- First gear on each of a camera head's two small gearmotors; 300 a year.
- Distances from the motor's mounting face, in mm.
- Motor shaft: Ø3, 12 long, with a flat 1.1 from its axis beyond 3.
- Mating gear: brass, module 0.8, 54 teeth, 20 degrees, 4 wide, at 4.2 to 8.2; centre distance 28.8; reduction 3:1.
- Torque 0.4 N m, 0.55 at peak, both ways, at 23 rpm.
- In one of the two places a recess of Ø11.5 takes whatever lies beyond 9, and ends at 13.
- Dry, sealed housing, with little grease.

A 3:1 reduction from 54 teeth gives 18 teeth, which at module 0.8 also fits the 28.8 mm centre distance. The teeth are hobbed in 303 stainless, harder than the brass they run on, so that wear stays on the larger gear.

At peak the teeth carry 0.55 / 0.0072 = 76 N. Over a 4 mm face that is 76 / (4 × 0.8 × 0.31) = 77 MPa at the root, well inside the steel's strength. The teeth are thinned by only 0.04 mm for backlash, since the drive turns both ways.

A 9 mm hub, 4 mm long, stands on the side away from the motor. There the M2 set screw can be reached once the pinion is on its shaft, and it bears on the shaft's flat. The hub ends 12.2 mm from the motor's face, 0.8 mm short of the recess's floor, with 1.25 mm of air round it.

The screw alone doesn't hold the torque. Tightened to 0.15 N m, it presses with 0.15 / (0.2 × 0.002) = 375 N; with a point 1 mm wide and friction of 0.15 that holds 375 × (0.5 + 0.15 × (1.1 + 1.5)) = 330 N mm, or 0.33 N m. So the bore is also bonded to the shaft with high-strength retaining compound, and the screw keeps the pinion in place while it cures. Beside the flat, bore and shaft meet over 56 mm², which at peak carry 550 / (1.5 × 56) = 6.5 MPa; the compound should be good for 15 MPa, with an activator on the stainless bore.

The part in FreeCAD (millimetres):

```python
"""Pinion. z runs away from the motor, from the toothed end, which sits 4.2 mm from the motor's mounting face."""

import math
import FreeCAD as App
import Part
from FreeCAD import Vector

FORE = Vector(-1, 0, 0)
UP = Vector(0, 0, 1)
GEAR_W = 4
GEAR_M = 0.8
BACKLASH = 0.04
PINION_TEETH = 18


def flank(module, teeth, backlash, steps):
    """(radius, half angle) up one flank of a 20 degree involute tooth, from root to tip."""
    pitch, pressure = module * teeth / 2, math.radians(20)
    base, root, tip = pitch * math.cos(pressure), pitch - 1.25 * module, pitch + module

    def involute(r):
        a = math.acos(min(base / r, 1))
        return math.tan(a) - a

    half = (math.pi * module / 2 - backlash) / 2 / pitch + involute(pitch)
    radii = [root + (tip - root) * k / steps for k in range(steps + 1)]
    return [(r, half - involute(r)) for r in radii]


def spline(points):
    curve = Part.BSplineCurve()
    curve.interpolate(points)
    return curve.toShape()


def spur_outline(teeth):
    """Involute teeth, one of them on +x."""
    side, edges = flank(GEAR_M, teeth, BACKLASH, 5), []

    def point(r, a):
        return Vector(r * math.cos(a), r * math.sin(a), 0)

    step = math.tau / teeth
    for k in range(teeth):
        middle = k * step
        rising = [point(r, middle - a) for r, a in side]
        falling = [point(r, middle + a) for r, a in reversed(side)]
        following = point(side[0][0], middle + step - side[0][1])
        edges += [
            spline(rising),
            Part.LineSegment(rising[-1], falling[0]).toShape(),
            spline(falling),
            Part.LineSegment(falling[-1], following).toShape(),
        ]
    return Part.Face(Part.Wire(edges))


def make_pinion():
    gear = spur_outline(PINION_TEETH).extrude(UP * GEAR_W)
    hub = Part.makeCylinder(9 / 2, 4, Vector(0, 0, GEAR_W), UP)
    pinion = gear.fuse(hub).removeSplitter()
    bore = Part.makeCylinder(3 / 2, GEAR_W + 4, Vector(0, 0, 0), UP)
    # M2 grub screw, through one wall of the hub
    screw = Part.makeCylinder(2 / 2, 5, Vector(5, 0, GEAR_W + 2), FORE)
    return pinion.cut(bore).cut(screw)


result = make_pinion()
Part.show(result)
```
